Design the arm that carries one motor of a large quadcopter; 6,000 of this hand are needed a year. Measure u outward from the body's centre, v across, and height from the floor plate on which the root lies. The motor bolts on at u 340 with four M4 on a 25 mm circle, lifts with 50 N and twists with 2 N m. A clamping plate presses on the root at height 12, inboard of about u 74. M4 screws pass at u 44, 56 and 83, the last from above and flush, and an M3 at (68.2, 2.7). The root fills a 20.3 mm high opening in a wall through (56, -19), (74, 1) and (70, 24). A bracing plate, its top at height 20, sends a tongue into the arm's negative-v side at u 131 to 168, heights 13 to 16.5, held by an M3 from above at u 150. It works outdoors and must be light.

A 50 N lift so far out calls for depth, so I cut the arm from one 20 mm plate of phenolic laminate, routed from above, below and the side, with nothing bonded. Three side windows leave two decks of 3.5 mm on a shank 18 mm wide. The middle window, u 127 to 172, takes the brace's tongue.

The underside rises between u 105 and 301, leaving 11.5 mm at the motor. At the longest window, 121 mm, each deck carries 14.7 N of shear: 14.7 x 60.5/36.8 = 24 MPa, plus 8 MPa from overall bending. The laminate takes about 100 MPa.

The pad is 29 mm wide and solid to 17 mm from the motor's axis, so the motor screws clamp solid material; beyond that the tip is forked. The root is rebated to 12 mm for the clamping plate and sweeps out to fill the wall's opening. Its two sides differ, so the other diagonal needs a mirrored arm.

The part in FreeCAD (millimetres):

```python
"""CW arm. Rear right and front left, whose rotors turn the same way. One thick plate, tapered underneath; windows through its side leave two decks and a forked tip."""

import math
import FreeCAD as App
import Part
from FreeCAD import Vector

ARM_T = 20
TONGUE_T = 12  # an arm's root, rebated for the clamp plate
M3_CLEAR = 3.2
M4_CLEAR = 4.2
PLAY = 0.3  # round a moulding, and between routed edges
SMALL_R, CORNER_R = 1, 3  # where a corner has no radius of its own
ARM_ANGLE = 42.4
MOTOR_U = 340
ARM_W = 18
PAD_W = 29
PAD_NECK_U, PAD_FROM_U, PAD_TO_U, PAD_POINT_U = 310, 331, 352, 380
PAD_NECK_R, PAD_FROM_R, PAD_TO_R, PAD_POINT_R = 60, 45, 28, 4
MOTOR_CIRCLE = 25  # motor base, 4 x M4 on a 25 mm circle
MOTOR_BORE = 10
PAD_PIN_CIRCLE, PAD_PIN_D = 16, 2
TIP_T, TAPER_FROM_U, TAPER_TO_U = 11.5, 105, 301  # the underside rises toward the pad; the woven top face stays uncut
DECK_T = 3.5  # above and below the windows and the fork
ARM_WINDOWS = [(91, 121, 5.5, 5.5), (127, 172, 2.5, 2.5), (178, 299, 4.5, 2.2)]  # from, to, and the corner radii there; the middle one takes a side plate's tenon
RECESS_FROM_U, RECESS_TO_U, RECESS_R, RECESS_FLOOR_V = 71, 88, 3, -6  # a blind window in the flank of the root
FORK_CORE_R = 17  # the pad stays solid round the motor screws
ROOT_W, WIDEN_U, WIDEN_R = 22, 100, 100  # an arm widens toward the body
FLANK_BLEND_R, SHOULDER_BLEND_R = 18, 10  # and sweeps out into its wall
GATE_FROM_Y, GATE_TO_Y = 24, 65  # here the root fills the cover's wall, flush with it
HEEL_W, HEEL_R = 4, 5
ROOT_END_U = 36  # the roots end short of the board screws
REBATE_WAIST, REBATE_CORNER, REBATE_SHOULDER, REBATE_R = (47, 0), (54, 50.5), (22, 64.5), 5  # the clamp plate's ear nests in it
REBATE_RUN_OUT = [(30, 14), (30, -14)]  # u and v, past the end of the root
INNER_SCREWS_U = (44, 56)  # outside a speed controller of 56 x 56
OUTER_SCREW_U = 83
BRACE_SCREW_U = 150
MID_X = 54
MID_Y = 50
NECK_X = 35
NECK_Y = 65
CORNER_POST = (48.5, 48)
M4_SINK_D = 9.1
M3_SINK_D = 6.8


def turned(x, y, angle):
    a = math.radians(angle)
    return x * math.cos(a) - y * math.sin(a), x * math.sin(a) + y * math.cos(a)


def in_arm(corners):
    """Corners (x, y, radius) at the rear right arm, as u and v."""
    return [(*turned(x, y, -ARM_ANGLE), r) for x, y, r in corners]


def crossing(a, b, v):
    """Where the line through a and b crosses the line v beside the axis of the rear right arm."""
    from_v, to_v = (turned(*point, -ARM_ANGLE)[1] for point in (a, b))
    return tuple(p + (q - p) * (v - from_v) / (to_v - from_v) for p, q in zip(a, b))


def at_x(a, b, x):
    """The point at x on the line through a and b."""
    return x, a[1] + (b[1] - a[1]) * (x - a[0]) / (b[0] - a[0])


def at_y(a, b, y):
    return at_x(a[::-1], b[::-1], y)[::-1]


def on_axis(*stations):
    return [(u, 0) for u in stations]


def mirrored_y(corners):
    return [(x, -y, r) for x, y, r in reversed(corners)]


def outline(corners):
    """A closed outline through corners (x, y, radius), counter-clockwise."""
    points = [Vector(x, y, 0) for x, y, _ in corners]
    arcs = []
    for i, (_, _, radius) in enumerate(corners):
        corner = points[i]
        back = (points[i - 1] - corner).normalize()
        ahead = (points[(i + 1) % len(points)] - corner).normalize()
        half = back.getAngle(ahead) / 2
        reach = radius / math.tan(half)
        middle = corner + (back + ahead).normalize() * (radius / math.sin(half) - radius)
        arcs.append((corner + back * reach, middle, corner + ahead * reach))
    edges = []
    for i, arc in enumerate(arcs):
        edges.append(Part.Arc(*arc).toShape())
        edges.append(Part.LineSegment(arc[2], arcs[(i + 1) % len(arcs)][0]).toShape())
    return Part.Face(Part.Wire(edges))


def upright(face, v):
    """Stands a face drawn in u and height at v beside the arm's axis."""
    return face.rotated(Vector(0, 0, 0), Vector(1, 0, 0), 90).translated(Vector(0, v, 0))


FLANK, SHOULDER = ((MID_X, 0), (MID_X, MID_Y)), ((MID_X, MID_Y), (NECK_X, NECK_Y))  # the lines of the body's wall on either side of a root
FLANK_BLEND = (*crossing(*FLANK, -ROOT_W / 2), FLANK_BLEND_R)
SHOULDER_BLEND = (*crossing(*SHOULDER, ROOT_W / 2), SHOULDER_BLEND_R)
ROOT_HOLES = on_axis(*INNER_SCREWS_U)
CORNER_HOLE = turned(*CORNER_POST, -ARM_ANGLE)


def underside(u):
    """Height of an arm's underside over the bottom plate."""
    return (ARM_T - TIP_T) * min(max((u - TAPER_FROM_U) / (TAPER_TO_U - TAPER_FROM_U), 0), 1)


def arm_plan():
    """Spear-shaped pad, straight shank, and a root that sweeps out into the flank on one side and the shoulder on the other."""
    shank = [(WIDEN_U, -ARM_W / 2, WIDEN_R), (PAD_NECK_U, -ARM_W / 2, PAD_NECK_R), (PAD_FROM_U, -PAD_W / 2, PAD_FROM_R), (PAD_TO_U, -PAD_W / 2, PAD_TO_R)]
    flank_y, (toe_x, toe_y) = GATE_FROM_Y + PLAY, at_y(*SHOULDER, GATE_TO_Y - PLAY)
    flank = in_arm([(MID_X - 2 * HEEL_W, flank_y, HEEL_R), (MID_X, flank_y, SMALL_R), FLANK_BLEND])
    shoulder = in_arm([SHOULDER_BLEND, (toe_x, toe_y, SMALL_R), (toe_x - HEEL_W, toe_y - HEEL_W, SMALL_R)])
    end = (ROOT_END_U, -ARM_W / 2, CORNER_R)
    return outline([end] + flank + shank + [(PAD_POINT_U, 0, PAD_POINT_R)] + mirrored_y(shank) + shoulder + mirrored_y([end]))


def arm_rebate():
    """Takes the clamp plate's ear, so that the bay begins below the arms' top face."""
    flank = crossing(REBATE_WAIST, REBATE_CORNER, -ROOT_W)
    return outline(in_arm([(*point, REBATE_R) for point in (flank, REBATE_CORNER, REBATE_SHOULDER)]) + [(*point, REBATE_R) for point in REBATE_RUN_OUT])


def arm_windows():
    windows = []
    for from_u, to_u, from_r, to_r in ARM_WINDOWS:
        roof = ARM_T - DECK_T
        window = outline([(from_u, underside(from_u) + DECK_T, from_r), (to_u, underside(to_u) + DECK_T, to_r), (to_u, roof, to_r), (from_u, roof, from_r)])
        windows.append(upright(window, -PAD_W))
    return windows


def arm_recess():
    floor, roof = DECK_T, ARM_T - DECK_T
    corners = [(RECESS_FROM_U, floor), (RECESS_TO_U, floor), (RECESS_TO_U, roof), (RECESS_FROM_U, roof)]
    return upright(outline([(*corner, RECESS_R) for corner in corners]), RECESS_FLOOR_V)


def hole(u, v, diameter):
    return Part.makeCylinder(diameter / 2, ARM_T, Vector(u, v, 0))


def hole_circle(diameter, hole_diameter):
    """Four holes round the motor's axis."""
    holes = []
    for angle in (45, 135, 225, 315):
        u, v = turned(diameter / 2, 0, angle)
        holes.append(hole(MOTOR_U + u, v, hole_diameter))
    return holes


def countersunk_hole(u, diameter, sink_diameter, depth):
    """A screw hole down from the top face, with a 90 degree countersink."""
    shaft = Part.makeCylinder(diameter / 2, depth, Vector(u, 0, ARM_T - depth))
    sink = Part.makeCone(sink_diameter / 2, 0, sink_diameter / 2, Vector(u, 0, ARM_T), Vector(0, 0, -1))
    return shaft.fuse(sink)


arm = arm_plan().extrude(Vector(0, 0, ARM_T))
taper = [(TAPER_FROM_U, 0), (PAD_POINT_U, 0), (PAD_POINT_U, ARM_T - TIP_T), (TAPER_TO_U, ARM_T - TIP_T), (TAPER_FROM_U, 0)]
taper = Part.Face(Part.makePolygon([Vector(u, -PAD_W, z) for u, z in taper]))
arm = arm.cut(taper.extrude(Vector(0, 2 * PAD_W, 0)))
arm = arm.cut(arm_rebate().translated(Vector(0, 0, TONGUE_T)).extrude(Vector(0, 0, ARM_T)))
for window in arm_windows():
    arm = arm.cut(window.extrude(Vector(0, 2 * PAD_W, 0)))
arm = arm.cut(arm_recess().extrude(Vector(0, -PAD_W, 0)))

# The fork, beyond the motor screws
fork_t = TIP_T - 2 * DECK_T
fork_z = ARM_T - DECK_T - fork_t
fork = Part.makeBox(PAD_POINT_U - MOTOR_U, PAD_W, fork_t, Vector(MOTOR_U, -PAD_W / 2, fork_z))
fork = fork.cut(Part.makeCylinder(FORK_CORE_R, fork_t, Vector(MOTOR_U, 0, fork_z)))
arm = arm.cut(fork)

holes = [hole(MOTOR_U, 0, MOTOR_BORE)]
holes += hole_circle(MOTOR_CIRCLE, M4_CLEAR)
holes += hole_circle(PAD_PIN_CIRCLE, PAD_PIN_D)
holes += [hole(u, v, M4_CLEAR) for u, v in ROOT_HOLES]
holes.append(hole(*CORNER_HOLE, M3_CLEAR))
holes.append(countersunk_hole(OUTER_SCREW_U, M4_CLEAR, M4_SINK_D, ARM_T))
holes.append(countersunk_hole(BRACE_SCREW_U, M3_CLEAR, M3_SINK_D, 2 * DECK_T))
for tool in holes:
    arm = arm.cut(tool)

result = arm.removeSplitter()
Part.show(result)
```
